- Stiffens the 2 mm floor sheet of an indoor metering cabinet under three voltage transformers (21 kg each) and three post insulators (1.1 kg each).
- Datum: x from the cabinet's left side, y back from the door faces, z up from the station floor.
- The floor's underside is at z 78, flat from x 6 to 694. The side walls carry it at both ends.
- Threaded collars, 10 across, hang 2 below it. Transformers: (303, 370), (527, 480), (303, 535), (527, 645), (303, 700), (527, 810). Insulators: x 160, y 425, 590 and 755. Screw ends reach down to z 70.
- Keep the anchor holes at y 150 and 840 open.
- Free room down to z 0.
- 300 a year.

The floor has to carry about 650 N across 700 mm, and a 2 mm sheet alone would sag. I give it a channel of the same thickness, open downward: a web 372 wide against the floor, and two flanges that make it 53 deep. It ends 25 above the station floor.

Take all the load at midspan, 650 × 700 / 4 = 114 Nm, on the two flanges alone, whose section modulus is about 1870 mm³. That gives 61 MPa, so 2 mm is plenty.

The web lies flat on the floor for spot welding. Seven 14 mm holes let the collars through with 2 mm all round. The two outermost transformer feet lie just beyond the flanges. At 686 long it stops 1 mm short of the floor's bends. It is punched and folded from galvanised sheet, so it needs no paint and no tool of its own.

CAD program (build123d, mm):

```python
"""Floor beam. Spot-welded under the metering floor: its two flanges carry the voltage transformers from wall to wall."""

from math import radians, sin, tan
from build123d import *

WIDTH = 420
METER_WIDTH = 700
SHEET = 2
FLOOR_Z = 80
BUSES_Y = (425, 590, 755)
VT_X, VT_BOLTS = 415, [(-112, -55), (112, 55)]
CLIPS_X = (160, 330)
FLOOR_BEAM_Y = (405, 775)
FLOOR_BEAM_Z = 25
VT_FEET = [(VT_X + u, y + v) for y in BUSES_Y for u, v in VT_BOLTS]
INSULATOR_FEET = [(CLIPS_X[0], y) for y in BUSES_Y]


def rounds(d, *centres):
    with BuildSketch() as sketch:
        with Locations(*(centres or [(0, 0)])):
            Circle(d / 2)
    return sketch.sketch


def outline(*corners):
    """A polygon; a corner (u, v, radius) is rounded."""
    points, path = [Vector(*c[:2]) for c in corners], []
    for k, corner in enumerate(corners):
        here = points[k]
        if len(corner) == 2:
            path.append((here, None, here))
            continue
        a, b = (points[k - 1] - here).normalized(), (points[(k + 1) % len(points)] - here).normalized()
        half = radians(a.get_angle(b)) / 2
        run = corner[2] / tan(half)
        path.append((here + a * run, here + (a + b).normalized() * (corner[2] / sin(half) - corner[2]), here + b * run))
    with BuildSketch() as sketch:
        with BuildLine():
            for k, (start, middle, end) in enumerate(path):
                if (start - path[k - 1][2]).length > 1e-6:
                    Line(path[k - 1][2], start)
                if middle is not None:
                    ThreePointArc(start, middle, end)
        make_face()
    return sketch.sketch


def strip(thick, *line, radius=None):
    """The section of a sheet folded along its middle line; the inside radius is one thickness if none is given."""
    points, radius = [Vector(*p) for p in line], radius or thick
    ways = [(b - a).normalized() for a, b in zip(points, points[1:])]
    sides = {1: [], -1: []}
    for k, point in enumerate(points):
        a, b = ways[max(k - 1, 0)], ways[min(k, len(ways) - 1)]
        turn, mitre = a.cross(b).Z, Vector(-(a + b).Y, (a + b).X) / (1 + a.dot(b))
        for side, corners in sides.items():
            p = point + mitre * (side * thick / 2)
            corners.append((p.X, p.Y) if abs(turn) < 1e-6 else (p.X, p.Y, radius if turn * side > 0 else radius + thick))
    return outline(*sides[-1], *sides[1][::-1])


def pad(sketch, axis, start, end, mode=Mode.ADD):
    """Extrudes a sketch along an axis. Its u and v are y, z along x; x, z along y; x, y along z."""
    low = min(start, end)
    plane = {"x": Plane.YZ.offset(low), "y": Plane.XZ.offset(-low), "z": Plane.XY.offset(low)}[axis]
    extrude(plane * sketch, abs(end - start), dir=[float(axis == a) for a in "xyz"], mode=mode)


def cut(sketch, axis, start, end):
    pad(sketch, axis, start, end, Mode.SUBTRACT)


def both(x, width=WIDTH):
    return x, width - x


(near, far), top = FLOOR_BEAM_Y, FLOOR_Z - SHEET
with BuildPart() as beam:
    pad(strip(SHEET, (near, FLOOR_BEAM_Z), (near, top - SHEET / 2), (far, top - SHEET / 2), (far, FLOOR_BEAM_Z)), "x", *both(3 * SHEET + 1, METER_WIDTH))
    cut(rounds(14, *[(x, y) for x, y in VT_FEET + INSULATOR_FEET if near < y < far]), "z", top - SHEET, top)

result = beam.part
```
